A steel plier handle needs a soft cover that a bare, oily or sweaty hand can squeeze with 300 N all day without it creeping. Measured back from the pivot, the handle is a flat neck at 38 mm, about 9 mm wide and lying 0.4 to 4.3 mm above the tool's middle plane; by 50 mm it has grown into a rounded bar 8.5 mm wide and 8.2 mm thick, centred on that plane, which follows an arc of 130 mm radius, bows out furthest at 87 mm and ends round at 121 mm. The cover should give the palm at least 75 mm, be 1 mm thick or more, and leave 20 mm for fingers when the opposite handle's centre line is 43.4 mm away, measured at the 87 mm point; 100,000 are made each year.

The bar is twice as thick as the neck, so a sleeve tight enough for the neck would have to stretch over the bar first. I mould soft PVC, 80 Shore A, straight onto the primed handle instead: it bonds, and it closes behind the bar.

The outside is 11.5 mm across and follows the handle's bow. That leaves 1.5 mm of vinyl at the sides and 1.65 mm on the faces, and 43.4 − 11.5 = 31.9 mm for the fingers at the 87 mm point. The handles draw together on both sides of it: the room is about 25 mm near the end and falls to 20 mm at 49 mm from the pivot. So 124.9 − 49 = 75.9 mm of the cover has the room asked, and the front 11.6 mm has less. The section is fuller than an ellipse, to keep vinyl over the bar's corners.

The cover runs from 37.4 to 124.9 mm, 87.5 mm in all. A dome closes the end and runs out in a small point. At the front the section flattens and shifts to follow the neck. There the rounded lip thins to about 0.5 mm, and the corners of the neck and of the bar's end have about 0.9 mm, short of the 1 mm asked. Before the mould is cut, the outside must grow by 1 mm in width and height from 37.4 to 38.4 mm, and by 0.5 mm in both at 119 and 121 mm.

The model, in CadQuery:

```python
"""Grip."""

import cadquery as cq
from math import asin, cos, radians, sin, tan

far = 50  # cutting outlines reach past the piece
half_t = 4.3  # height of the neck's outer face above the tool's middle plane
pad_h = 0.4  # height of the neck's inner face above the same plane
neck_y, neck_l = -38, 4  # the flat neck turns into the handle
outline = [(8.4, -40), (4.1, -31.4), (14.2, -21.6), (17.1, -40)]  # x and y of the neck on the parting line
parting_z, draft_angle = 2, 6
stock = 1  # on each face that is milled
face_edge_r, inner_edge_r = 2, 1.2  # edges of the outer face and of the joint side
bow_r, bow_x, bow_y = 130, 21.7, -87  # radius and outermost point of the centre line
handle_w, handle_h, handle_r = 8.5, 8.2, 2.5  # rounded bar in the grip
full_y, handle_end_y = -50, -117  # length over which the bar has its full section
grip_w, grip_fullness, grip_ys = 11.5, 2.7, range(-56, -107, -5)  # the even length between root and dome
grip_lip = [(-37.4, 11.4, 5.5, 2.45, 3.6), (-37.7, 12, 6.1, 2.45, 3.3)]  # y, width, height, z of the middle, fullness
grip_root = [(-38.4, 12.1, 6.5, 2.35, 3.2), (-42, 12, 8.2, 1.6, 3.2), (-46, 12, 10, 0.75, 3), (-51, 11.9, 11.3, 0.1, 2.8)]
grip_dome = [(-110, 11.7, 11.4, 0, 2.7), (-113.5, 11.6, 11.3, 0, 2.7), (-116.5, 11.4, 11.1, 0, 2.6), (-119, 10.8, 10.5, 0, 2.4), (-121, 9.6, 9.3, 0, 2.2),
             (-122.4, 7.8, 7.6, 0, 2), (-123.3, 6, 5.9, 0, 2), (-124, 4.6, 4.6, 0, 2), (-124.6, 3.3, 3.3, 0, 2), (-124.9, 2, 2, 0, 2)]


def bow(y):
    """Section plane of the handle at y; its z points to the handle's end."""
    a = asin((y - bow_y) / bow_r)
    return cq.Plane(origin=(bow_x - bow_r * (1 - cos(a)), y, 0), xDir=(cos(a), sin(a), 0), normal=(sin(a), -cos(a), 0))


def make_bar():
    """The handle's rounded bar, drafted from its middle plane."""
    w, h = handle_w / 2, handle_h / 2
    flank = w - h * tan(radians(draft_angle))
    section = (
        cq.Sketch()
        .polygon([(w, 0), (flank, h), (-flank, h), (-w, 0), (-flank, -h), (flank, -h), (w, 0)])
        .vertices(">Y or <Y")
        .fillet(handle_r)
    )
    half_section = (
        cq.Sketch()
        .polygon([(0, -h), (flank, -h), (w, 0), (flank, h), (0, h), (0, -h)])
        .vertices(">>X[-2]")
        .fillet(handle_r)
    )
    end = cq.Workplane(bow(handle_end_y)).placeSketch(half_section).revolve(180, (0, 0), (0, -1))
    beyond = cq.Workplane("XZ", origin=(0, full_y, 0)).rect(2 * far, 2 * far).extrude(-far)
    return (
        cq.Workplane(bow(handle_end_y))
        .placeSketch(section)
        .revolve(45, (-bow_r, 0), (-bow_r, 1))
        .union(end)
        .cut(beyond)
    )


def make_neck():
    """The flat neck where it enters the grip, with stock on its outer face."""
    plan = cq.Workplane("XY", origin=(0, 0, parting_z)).polyline(outline).close()
    upper = plan.extrude(half_t + stock - parting_z, taper=draft_angle)
    lower = (
        cq.Workplane("XY", origin=(0, 0, parting_z))
        .polyline(outline)
        .close()
        .extrude(pad_h - parting_z, taper=draft_angle)
    )
    length = cq.Workplane("XZ", origin=(0, neck_y, 0)).rect(2 * far, 2 * far).extrude(-neck_l)
    return (
        upper.union(lower)
        .intersect(length)
        .faces(">Z").edges("not |X").fillet(face_edge_r)
        .faces("<Z").edges("not |X").fillet(inner_edge_r)
    )


def make_handle():
    """The neck, the bar and the transition between them, with the outer face cut."""
    neck, bar = make_neck(), make_bar()
    transition = cq.Solid.makeLoft(
        [neck.faces("<Y").val().outerWire(), bar.faces(">Y").val().outerWire()], True
    )
    milled = cq.Workplane("XY", origin=(0, 0, half_t)).rect(2 * far, 2 * far).extrude(far)
    return neck.union(cq.Workplane(obj=transition)).union(bar).cut(milled)


def oval(y, width, height, z, fullness):
    """The grip's section at y; fullness 2 is an ellipse, 4 nearly square."""
    points = []
    for a in (radians(90 + 22.5 * k) for k in range(9)):
        reach = (abs(cos(a)) ** fullness + abs(sin(a)) ** fullness) ** (-1 / fullness) / 2
        points.append((width * reach * cos(a), height * reach * sin(a)))
    return (
        cq.Workplane("XZ", origin=(bow(y).origin.x, y, z))
        .spline(points, tangents=[(-1, 0), (1, 0)], scale=False)
        .spline([(-x, v) for x, v in points[::-1]], tangents=[(1, 0), (-1, 0)], scale=False)
        .wire()
        .val()
    )


def make_grip_skin():
    """The grip's outside: a rounded lip that hugs the neck, full along the bow, and a dome that runs out in a drip point."""
    body = [(y, grip_w / bow(y).xDir.x, grip_w, 0, grip_fullness) for y in grip_ys]
    lip = cq.Solid.makeLoft([oval(*row) for row in grip_lip + grip_root[:1]])
    rest = cq.Solid.makeLoft([oval(*row) for row in grip_root + body + grip_dome])
    return cq.Workplane(obj=lip).union(cq.Workplane(obj=rest))


result = make_grip_skin().cut(make_handle())
```
